Design the turning shell of a robot arm's wrist joint. It ties the joint's output cap to the outer ring of its main bearing. Heights run along the axis from the outer face of a thin cover disc.

The disc is 2 mm thick and is held to the shell by six M2 screws on a 100 mm circle. The bearing is a crossed roller type, 70 x 86 x 8, from height 6 to 14, with hardened stainless rings. A nut M87 x 0.75 clamps its outer ring from the disc's side. The cap enters from the other end: 88.96 mm across, from 15.5 to 22, with twelve radial M2 threads at 18.5.

The gear drives the cap directly, so the shell carries tilt, up to 54 Nm, but no drive torque. The joint works from -20 to +60 °C and survives -40 to +80 °C in vacuum. The bearing must never be squeezed. Six a year.

The thin bearing ring decides the material. Aluminium would grow 0.045 mm more than an 86 mm ring over 40 degrees, and the seat would go loose. Titanium differs by only 0.008 mm at +80 °C, so I turn the shell from titanium tube and grind the seat to 86.01 mm. The 0.01 mm of play covers that.

From the disc's side the bore steps from the M87 thread to the seat, then to an 82 mm shoulder 1.5 mm thick. The nut clamps the ring against one side of the shoulder, and the cap lands on the other. Beyond it the bore opens to 89 mm for the cap.

The outside is 95 mm, which leaves 3 mm of wall round the cap, enough to sink the M2 heads. At 54 Nm the worst of the twelve screws takes 54 / (6 × 44.5 mm) = 202 N, about 98 MPa. A flange of 104 mm, 3 mm thick, takes the disc's screws.

The part in CadQuery (millimetres):

```python
"""Yaw drum."""

import cadquery as cq

EDGE = 0.3  # lead-in chamfer
CLEAR = {2: 2.4, 2.5: 2.9, 3: 3.4, 4: 4.5, 5: 5.5, 6: 6.6}
SUNK_HEAD, SUNK_BELOW = 2.24, 0.1  # ISO 10642: head over thread size; the head lies just under the face
DISC_T = 2
FLANGE_T = 3
BEARING_D = 86
BEARING_W = 8
BEARING_Z = 6
BEARING_PLAY = 0.01  # each seat is ground to suit its ring
OUTER_SHOULDER_D = 82
SHOULDER_T = 1.5
OUTER_NUT_D = 87
THREAD_END = 5.5
SMALL_DRUM_D, SMALL_DRUM_BORE, SMALL_SCREW_Z = 95, 89, 18.5
FLANGE_D, FLANGE_PCD = 104, 100

face = 22  # outer face of the cap
nut = BEARING_Z + BEARING_W
shoulder = nut + SHOULDER_T


def countersunk(size, depth):
    """A cutter for one sunk screw in the drum's wall, on the +x side."""
    mouth, hole = SUNK_HEAD * size + 2 * SUNK_BELOW, CLEAR[size]
    return (
        cq.Workplane("XZ", origin=(SMALL_DRUM_D / 2, 0, SMALL_SCREW_Z))
        .polyline([(-depth, 0), (-depth, hole / 2), ((hole - mouth) / 2, hole / 2), (1, mouth / 2 + 1), (1, 0)])
        .close()
        .revolve(360, (0, 0, 0), (1, 0, 0))
    )


screws = 12

# Half section (diameter, z): the outside going up, then the bore going down
section = [
    (FLANGE_D, DISC_T),
    (FLANGE_D, DISC_T + FLANGE_T),
    (SMALL_DRUM_D, DISC_T + FLANGE_T),
    (SMALL_DRUM_D, face),
    (SMALL_DRUM_BORE, face),
    (SMALL_DRUM_BORE, shoulder),
    (OUTER_SHOULDER_D, shoulder),
    (OUTER_SHOULDER_D, nut),
    (BEARING_D + BEARING_PLAY, nut),  # the seat of the rings
    (BEARING_D + BEARING_PLAY, THREAD_END),
    (OUTER_NUT_D, THREAD_END),  # the thread of the outer ring nut
    (OUTER_NUT_D, DISC_T),
]
drum = (
    cq.Workplane("XZ")
    .polyline([(d / 2, z) for d, z in section])
    .close()
    .revolve(360, (0, 0, 0), (0, 1, 0))
)

# Both end faces, the flange's rim and the bearing shoulder
drum = drum.edges(
    cq.selectors.StringSyntaxSelector("<Z or >Z")
    + cq.selectors.RadiusNthSelector(-1)
    + cq.selectors.RadiusNthSelector(0)
).chamfer(EDGE)

# Disc screws
drum = drum.cut(
    cq.Workplane("XY", origin=(0, 0, DISC_T))
    .polarArray(FLANGE_PCD / 2, 0, 360, 6)
    .circle(2 / 2)
    .extrude(FLANGE_T)
)

# Rim screws
cutter = countersunk(2, 3.5)
for k in range(screws):
    drum = drum.cut(cutter.rotate((0, 0, 0), (0, 0, 1), (180 + 360 * k) / screws))

result = drum
```
